Of a robot gripper's two fingers, this one is driven, and it drives its partner in turn. From its pivot and the palm's face: it turns on a Ø7 post, 4.2 mm high, under a 3 mm screw whose Ø5.7 head stops 6.4 mm up. The drive gear, module 0.7 with 29 teeth, is 20.3 mm away, behind the pivot and 19° toward the gripper's centre; the partner's pivot is 20.3 mm straight across, and the two must move as mirror images, opening 70° each. They close on horizontal Ø6 mm handles of 20 g pieces, which must clear the palm's front edge, 9.5 mm ahead of the pivot. The servo behind it all stalls at 0.22 N m, and 200 of these jaws are needed a year.

Mirror-image motion at 20.3 mm asks for equal gears, so the jaw has 29-tooth gearing of module 0.7, over 300° round its back, where it meets both neighbours.

The finger is 33.5 mm long. Its seat lies 28.5 mm out, well past the palm's edge. The seat is half of a Ø5 circle with edges rounded at 0.6 mm. A Ø6 handle rests on both edges and stops the jaw about 1.3 mm before shut, so the servo's force goes into the handle.

The jaw is 6 mm thick. A Ø7.3 socket, 4.4 mm deep, runs on the post, and the Ø3.4 bore above it leaves a web that the screw's head laps by 1.15 mm a side. The head's height leaves 0.4 mm of end play.

It is printed flat in PLA with the socket upward, so that teeth and finger bend along the layers. The small bore is drilled to size.

The part in CadQuery (millimetres):

```python
"""Left jaw, shut, about its pivot: the finger points to -x, and the partner is on the +y side.

z = 0 is the jaw's underside, where the socket opens, 0.2 above the palm's face.
"""

from math import acos, cos, degrees, pi, radians, sin, tan
import cadquery as cq

RUN = 0.3  # on the diameter, between printed faces that slide
LEAD_IN = 0.4
TOOTH_END = 0.3
CLEAR = 3.4
JAW_MODULE, JAW_TEETH, JAW_T, JAW_BACKLASH = 0.7, 29, 6, 0.2
JAW_CENTRES = JAW_MODULE * JAW_TEETH
JAW_LENGTH = 33.5
JAW_PLAY = 0.2  # under each jaw and under its screw's head; the screw is driven to this depth, and the thread that it forms locks it
POST_D, POST_H = 7, 4.2  # each jaw turns on a post round its screw
JAW_SPAN = 300  # degrees of teeth, round the back
FINGER_OUTER = [(-6, -5.6), (-16, -2.6), (-25, 2), (-32, 7)]
FINGER_INNER = [(-24, 7.7), (-16, 5), (-6, 4)]
FINGER_NOTCH_X, FINGER_NOTCH_D, FINGER_EDGE = -28.5, 5, 0.6


def polar(r, angle):
    return r * cos(radians(angle)), r * sin(radians(angle))


def spur_gear(module, teeth, backlash, face, first=0, span=(0, 360)):
    """Involute teeth of 20 degrees with chamfered ends, on their root circle: one at the angle first, and only those within span."""
    pitch = module * teeth / 2
    base, root, tip = pitch * cos(radians(20)), pitch - 1.25 * module, pitch + module

    def half(r):
        involute = [tan(a) - a for a in (radians(20), acos(min(base / r, 1)))]
        return degrees((pi * module - backlash) / 4 / pitch + involute[0] - involute[1])

    angles = [first + k * 360 / teeth for k in range(teeth)]
    tooth = cq.Workplane("XY")
    for a in angles:
        if (a - span[0]) % 360 <= span[1] - span[0]:
            tooth = (
                tooth.moveTo(*polar(root - module / 4, a + half(base)))
                .lineTo(*polar(base, a + half(base)))
                .threePointArc(polar(pitch, a + half(pitch)), polar(tip, a + half(tip)))
                .lineTo(*polar(tip, a - half(tip)))
                .threePointArc(polar(pitch, a - half(pitch)), polar(base, a - half(base)))
                .lineTo(*polar(root - module / 4, a - half(base)))
                .close()
            )
    gear = cq.Workplane("XY").circle(root).extrude(face).union(tooth.extrude(face))
    for z, way in ((0, 1), (face, -1)):
        gear = gear.cut(
            cq.Workplane("XZ")
            .polyline([(tip - TOOTH_END, z), (tip + TOOTH_END, z), (tip + TOOTH_END, z + 2 * way * TOOTH_END)])
            .close()
            .revolve(360, (0, 0, 0), (0, 1, 0))
        )
    return gear


def bore(d, depth):
    """A hole down from z = 0 with a lead-in at its mouth."""
    r = d / 2
    return (
        cq.Workplane("XZ")
        .polyline([(0, 0), (0, -depth), (r, -depth), (r, -LEAD_IN), (r + LEAD_IN, 0)])
        .close()
        .revolve(360, (0, 0, 0), (0, 1, 0))
    )


first = 90

meet = JAW_CENTRES / 2
# the fingertip's arc runs square into the meeting face
tip_dx, tip_dy = FINGER_OUTER[-1][0] + JAW_LENGTH, meet - FINGER_OUTER[-1][1]
tip_r = (tip_dx**2 + tip_dy**2) / (2 * tip_dx)

finger = (
    cq.Workplane("XY")
    .moveTo(*FINGER_OUTER[0])
    .spline(FINGER_OUTER[1:], includeCurrent=True)
    .radiusArc((-JAW_LENGTH, meet), tip_r)
    .lineTo(FINGER_NOTCH_X - FINGER_NOTCH_D / 2, meet)
    .threePointArc((FINGER_NOTCH_X, meet - FINGER_NOTCH_D / 2), (FINGER_NOTCH_X + FINGER_NOTCH_D / 2, meet))
    .lineTo(FINGER_INNER[0][0], meet)
    .lineTo(*FINGER_INNER[0])
    .threePointArc(FINGER_INNER[1], FINGER_INNER[2])
    .close()
    .extrude(JAW_T)
    # the notch's two edges and the finger's inner corner
    .edges(cq.selectors.BoxSelector((-JAW_LENGTH + 0.5, meet - 0.1, 1), (0, meet + 0.1, JAW_T - 1)))
    .fillet(FINGER_EDGE)
)

result = (
    finger.union(spur_gear(JAW_MODULE, JAW_TEETH, JAW_BACKLASH, JAW_T, first, (-JAW_SPAN / 2, JAW_SPAN / 2)))
    .cut(bore(POST_D + RUN, POST_H + JAW_PLAY).rotate((0, 0, 0), (1, 0, 0), 180))
    .cut(cq.Workplane("XY").circle(CLEAR / 2).extrude(JAW_T))
)
```
